A servo motor's shaft turns at 3,000 rpm, carries 67.8 Nm peak, 1,000 N radially at the middle of its output end and 400 N axially either way. Measured rearward from the mounting face, the output end is 28 j6 from −60 to 0 mm with an 8 × 7 × 40 key and an M10 centre hole; a 30 mm bearing sits at 11 to 30 mm, retained in front by a 1.5 mm snap ring, and a 25 mm one at 215 to 230 mm. Between them six rotor hubs with 38 mm bores fill 45 to 197.4 mm, slide on cold and are driven by two 6 × 6 × 70 keys, with a 4 mm shrunk ring at each end; an encoder with a 1:10 taper, 9.25 mm at its mouth, and a central M5 screw mounts at the rear end, 234 mm. The yearly need is 3,000.

Bending and torsion meet at the snap ring groove, 28.8 mm across: 1,000 N × 41 mm gives 17 MPa, and 67.8 Nm gives 14 MPa. Quenched and tempered 42CrMo4 leaves ample room for the groove's notch effect. The shaft is turned from bar, with keyways milled and seats ground.

A 44 mm collar ending at 41 mm is the one stop for the rotor. Everything behind it slides on from the rear, so the diameters fall from 37.97 to 31 and 25 mm. The 37.97 mm seat gives the hubs 0.03 mm of play for a cold, bonded fit, and the same diameter takes the shrunk rings.

Two keyways in line, one for each half of the stack, drive three hubs each. The output keyway is 4 mm deep and just breaks through the shaft's end. The taper is bored in the rear end, with the M5 thread below it.

The model, in build123d:

```python
"""Shaft."""

import math
from build123d import *

NOSE_R, NOSE_L, KEY, KEYWAY_DEPTH, KEY_SETBACK, KEYWAY_RUNOUT = 14, 60, (8, 7, 40), 4, 6, 6.4
KEY_TIGHT, KEY_END_PLAY = 0.03, 0.2  # keyways P9
CENTRE_R, CENTRE_THREAD, CENTRE_DRILL = 6.5, 24, 30  # depths
FRONT_BEARING, FRONT_BEARING_Z = (30, 72, 19), 11  # 6306
REAR_BEARING, REAR_BEARING_Z = (25, 52, 15), 215  # 6205
FRONT_SHOULDER_Z = FRONT_BEARING_Z + FRONT_BEARING[2]
FRONT_JOURNAL_R, REAR_JOURNAL_R = (FRONT_BEARING[0] + 0.01) / 2, (REAR_BEARING[0] + 0.01) / 2  # k5
SNAP_GROOVE_W = 1.6
SNAP_GROOVE_R = 14.4
SHOULDER_R, COLLAR_R, COLLAR_Z, REAR_SHOULDER_R, SHAFT_END = 19, 22, 36, 15.5, 234
TAPER_D, TAPER_L, TAPER_THREAD, TAPER_DRILL = 9.25, 13, 25, 29  # encoder taper 1:10
TAPER_PILOT, TAPER_MOUTH_R = 7.5, 5.3
STACK_Z, STACK = 45, 152.4
STACK_END = STACK_Z + STACK
CORE_BORE_R = 19
SEAT_R = CORE_BORE_R - 0.015  # the sintered hubs slide on cold and free of stress, keyed and bonded
RING_T = 4
ROTOR_KEY, ROTOR_KEYWAY_DEPTH = (6, 6, 70), 3.5
DOWN = (Align.CENTER, Align.CENTER, Align.MAX)
CUT = Mode.SUBTRACT


def level(z):
    return Plane.XY.offset(z)


def outline(corners, plane=Plane.XY):
    """A sketch through corners (u, v) or (u, v, radius)."""
    with BuildSketch(plane) as sketch:
        with BuildLine():
            Polyline([c[:2] for c in corners], close=True)
        make_face()
        for u, v, radius in (c for c in corners if len(c) == 3):
            fillet(sketch.vertices().sort_by_distance((u, v, 0))[0], radius)
    return sketch.sketch


def profile(corners):
    """A half section through corners (r, z), to be revolved about Z."""
    return outline(corners, Plane.XZ)


def band(r0, r1, z0, z1):
    return profile([(r0, z0), (r1, z0), (r1, z1), (r0, z1)])


def blind_hole(d, depth, core=None, drilled=None):
    """A hole down from the origin: d to depth, then the core drill and its point."""
    core, drilled = core or d, drilled or depth
    step = [(core / 2, -depth), (core / 2, -drilled)] if drilled > depth else []
    with BuildPart() as hole:
        revolve(profile([(0, 0), (d / 2, 0), (d / 2, -depth), *step, (0, -drilled - 0.3 * core)]))
    return hole.part


SEAT_END = STACK_END + RING_T + 2
SHAFT_FRONT = [(NOSE_R - 0.7, -NOSE_L), (NOSE_R, 0.7 - NOSE_L), (NOSE_R, 0), (FRONT_JOURNAL_R - 0.5, 0), (FRONT_JOURNAL_R, 0.5),
               (FRONT_JOURNAL_R, FRONT_SHOULDER_Z), (SHOULDER_R, FRONT_SHOULDER_Z), (COLLAR_R, COLLAR_Z)]
SHAFT_REAR = [(REAR_JOURNAL_R - 1, SHAFT_END), (REAR_JOURNAL_R, SHAFT_END - 1), (REAR_JOURNAL_R, REAR_BEARING_Z), (REAR_SHOULDER_R, REAR_BEARING_Z),
              (REAR_SHOULDER_R, SEAT_END), (SEAT_R - 0.6, SEAT_END), (SEAT_R, SEAT_END - 1.5), (SEAT_R, STACK_Z - RING_T), (COLLAR_R, STACK_Z - RING_T)]
KEY_Z, ROTOR_KEY_ZS = KEY_SETBACK + KEY[2] / 2 - NOSE_L, (STACK_Z + STACK / 4, STACK_END - STACK / 4)
KEY_SEAT = Plane((NOSE_R - KEYWAY_DEPTH, 0, KEY_Z), x_dir=(0, 0, 1), z_dir=(1, 0, 0))
ROTOR_KEY_SEATS = [Plane((CORE_BORE_R - ROTOR_KEYWAY_DEPTH, 0, z), x_dir=(0, 0, 1), z_dir=(1, 0, 0)) for z in ROTOR_KEY_ZS]

with BuildPart() as shaft:
    revolve(profile([(0, -NOSE_L), *SHAFT_FRONT, *reversed(SHAFT_REAR), (0, SHAFT_END)]))
    revolve(band(SNAP_GROOVE_R, COLLAR_R, FRONT_BEARING_Z - SNAP_GROOVE_W, FRONT_BEARING_Z), mode=CUT)
    with Locations(Pos(Z=-NOSE_L) * Rot(Y=180)):
        add(blind_hole(10, CENTRE_THREAD, 8.5, CENTRE_DRILL), mode=CUT)
        Cone(0, CENTRE_R, CENTRE_R / math.tan(math.radians(30)), align=DOWN, mode=CUT)
    with Locations(level(SHAFT_END)):
        add(blind_hole(5, TAPER_THREAD, 4.2, TAPER_DRILL), mode=CUT)
        add(blind_hole(TAPER_PILOT, TAPER_L + 0.5), mode=CUT)
        Cone(0, TAPER_MOUTH_R, TAPER_MOUTH_R / math.tan(math.radians(30)), align=DOWN, mode=CUT)
        Cone(TAPER_D / 2 - TAPER_L / 20, TAPER_D / 2, TAPER_L, align=DOWN, mode=CUT)
    with BuildSketch(KEY_SEAT), Locations((-KEYWAY_RUNOUT / 2, 0)):
        SlotOverall(KEY[2] + KEYWAY_RUNOUT, KEY[0] - KEY_TIGHT)
    extrude(amount=KEY[1], mode=CUT)
    with BuildSketch(*ROTOR_KEY_SEATS):
        SlotOverall(ROTOR_KEY[2] + KEY_END_PLAY, ROTOR_KEY[0] - KEY_TIGHT)
    extrude(amount=ROTOR_KEY[1], mode=CUT)

result = shaft.part
```
